This is the finger loop of small, strong scissors. Each pair has two, one turned over, so we need 400,000 a year. Positions are from the pivot centre on the blades' sliding plane: x toward the hand, y toward this loop, z across the thickness.

- It holds a hardened steel tang, 2.5 mm thick and centred on z = 0, that ends at x = 97. The tang spans y = 6.7 to 12.4 at x = 54 and 6.2 to 11.6 at x = 72. It has a 3 mm hole at (35.5, 7.5), a notch at its root and a hook at its end.
- The steel heel's flat on y = 0, from x = 30.1 to 33, stops the stroke and must stay bare.
- The other loop mirrors this one across y = 0; shut, they must not touch.
- Inside: at least 55 mm long and 22 mm across the middle, for a thumb or three fingers.
- The hand squeezes the tang side with 147 N.
- Comfortable, wet or greasy.
- Pivot parts reach 4.15 mm from z = 0; the handle must reach further.

Since the steel tang takes the squeeze, the loop itself can be soft. It is a firm TPE, injection moulded straight over the tang. The plastic fills the notch and the hook and ties its two skins together through the hole, so no glue or pin is needed.

The bar round the tang is 10 mm wide and up to 9 mm thick. That leaves about 2 mm of plastic beside the steel and up to 3.25 mm above and below it, and reaches past the pivot parts. The outer band, which only opens the blades, thins to 5.5 by 6.5 mm and gives a little in the hand.

The opening is 64 mm long and about 24.5 mm across the middle. Behind the front face, the sections are ovals with draft from z = 0, so the mould parts on the tang's middle plane and no sharp rim meets the fingers.

The front face slants at 45 degrees and crosses y = 0 at x = 35.5, just behind the heel, which stays bare.

The model, in FreeCAD:

```python
"""Handle."""

import FreeCAD as App
import Part
from FreeCAD import Vector
from math import cos, pi, radians, sin, tan

STRIP = 2.5
EDGE_Y, EDGE_ANGLE = 6.8, 5.9  # in the blank, the edge and the outer side of the shank are one line
HEEL_X = 34.2
CORNER_R = STRIP / 2


def on_edge(x):
    """A point of the blank's straight side."""
    return x, EDGE_Y + x * tan(radians(EDGE_ANGLE))


TANG_INNER = [(HEEL_X, 2.7, CORNER_R), (38, 3.5, 1.5), (40.5, 6.5, 2), (44, 5, 1.5), (54, 7, 40), (72, 6.2, 100), (96.5, 3.8, 2)]
TANG_OUTER = [(97, 9, 2), (91, 9.7, 1.5), (88, 8.2, 2), (85, 10.3, 1.5), (72, 11.7, 100),
              (54, 12.4, 60), (46, 12.2, 10), (39, 13.8, 10), (*on_edge(30), 10)]
ANCHOR, ANCHOR_D = (35.5, 7.5), 3  # hole through which the plastic ties its two skins together
HANDLE_T, BAND_T = 9, 6.5  # the thickness flows from the tang to the outer band
LOOP = [
    ((26, 11), (42.3, 17.6), 8),  # front
    ((30.5, 20), (41.5, 21), 7),
    ((36, 29), (43, 25.5), BAND_T),  # outer band
    ((44.5, 37), (49, 31.5), BAND_T),
    ((55.5, 42), (58, 36), BAND_T),
    ((74.5, 44), (74, 38.5), BAND_T),
    ((86, 42.5), (85, 37), BAND_T),
    ((100, 38), (97, 32.5), BAND_T),
    ((108.5, 31.5), (103, 28), BAND_T),
    ((112.5, 20), (105.7, 21.5), 6.8),  # rear
    ((110, 10), (104.5, 16), 7.2),
    ((103.5, 3.5), (100.5, 12.5), 7.6),
    ((94.5, 1.6), (94.5, 11.4), 8),  # inner bar
    ((81, 3), (82, 13), 8.5),
    ((70.5, 4), (71.5, 14), 8.8),
    ((56, 4.5), (57, 14.5), HANDLE_T),
    ((46, 3), (50, 14.4), HANDLE_T),
    ((37, 0.8), (46.3, 14.7), 8.8),  # root
    ((26, 4), (44, 15.6), 8.5),
]
FULLNESS = 2.5  # of the ovals: 2 would be an ellipse
DRAFT = 3  # at the parting line of an oval as high as wide; wider ones lean more
NOSE_X, NOSE_ANGLE = 35.5, 45  # slanted front face, where it crosses y = 0
NOSE_CROWN, NOSE_R = 0.6, 0.6  # its crown, which gives it draft, and its edge radius
NOSE_WASTE = (15, 25)  # depth and half width of what it cuts off the ring
GATE, GATE_D = (36.5, 0.6), 2.2  # where the runner is clipped off, at the root between the handles


def make_tang():
    """The blade's flat tang, with enough of the shank to run out of the handle's front."""
    corners = [*TANG_INNER, *TANG_OUTER]
    heel = (HEEL_X, 0)
    points = [Vector(x, y, -STRIP / 2) for x, y in [heel, *[c[:2] for c in corners], on_edge(0)]]
    edges = []
    start = points[0]
    for before, corner, after, (_, _, r) in zip(points, points[1:], points[2:], corners):
        back = (before - corner).normalize()
        ahead = (after - corner).normalize()
        half = back.getAngle(ahead) / 2
        arc_start = corner + back * (r / tan(half))
        arc_middle = corner + (back + ahead).normalize() * (r / sin(half) - r)
        arc_end = corner + ahead * (r / tan(half))
        edges.append(Part.LineSegment(start, arc_start).toShape())
        edges.append(Part.Arc(arc_start, arc_middle, arc_end).toShape())
        start = arc_end
    edges.append(Part.LineSegment(start, points[-1]).toShape())
    edges.append(Part.LineSegment(points[-1], points[0]).toShape())
    tang = Part.Face(Part.Wire(edges)).extrude(Vector(0, 0, STRIP))
    return tang.cut(Part.makeCylinder(ANCHOR_D / 2, 2 * STRIP, Vector(*ANCHOR, -STRIP)))


def contour(turn):
    """The line round the loop through the same point of every oval: turn 0 is the outline, pi the opening."""
    reach = (abs(cos(turn)) ** FULLNESS + sin(turn) ** FULLNESS) ** (-1 / FULLNESS)
    up = reach * sin(turn)
    out = reach * cos(turn) * (1 - up * tan(radians(DRAFT)))
    middles = [(Vector(*outer, 0) + Vector(*inner, 0)) * 0.5 for outer, inner, _ in LOOP]
    points = [middle + (Vector(*outer, 0) - middle) * out + Vector(0, 0, up * t / 2)
              for middle, (outer, _, t) in zip(middles, LOOP)]
    run = [0.0]
    for a, b in zip(middles, middles[1:] + middles[:1]):
        run.append(run[-1] + (b - a).Length)
    spline = Part.BSplineCurve()
    spline.interpolate(Points=points, PeriodicFlag=True, Parameters=run)
    return Part.Wire([spline.toShape()])


def make_loop():
    """The handle's outer body: a ring lofted from its outline over to its opening, mirrored at the parting line."""
    skin = Part.makeLoft([contour(pi * k / 12) for k in range(13)], False, False, False, 8).Faces[0]
    shell = Part.Compound([skin, skin.mirror(Vector(0, 0, 0), Vector(0, 0, 1))])
    shell.sewShape()
    ring = Part.makeSolid(shell)

    # the slanted front face
    high, (deep, wide) = HANDLE_T / 2 + NOSE_R, NOSE_WASTE
    bottom = Vector(NOSE_CROWN, -wide, -high)
    top = Vector(NOSE_CROWN, -wide, high)
    crown = Part.Arc(bottom, Vector(0, -wide, 0), top).toShape()
    sides = Part.makePolygon([top, Vector(-deep, -wide, high), Vector(-deep, -wide, -high), bottom])
    waste = Part.Face(Part.Wire([crown, *sides.Edges])).extrude(Vector(0, 2 * wide, 0))
    waste.Placement = App.Placement(Vector(NOSE_X, 0, 0), App.Rotation(Vector(0, 0, 1), NOSE_ANGLE))
    loop = ring.cut(waste)
    nose = [face for face in loop.Faces if isinstance(face.Surface, Part.Cylinder)][0]
    loop = loop.makeFillet(NOSE_R, nose.Edges)

    # the gate's scar
    gate = Part.makeCylinder(GATE_D / 2, GATE_D, Vector(*GATE, 0), Vector(0, 1, 0))
    return loop.fuse(gate)


result = make_loop().cut(make_tang())  # the tang's room
Part.show(result)
```
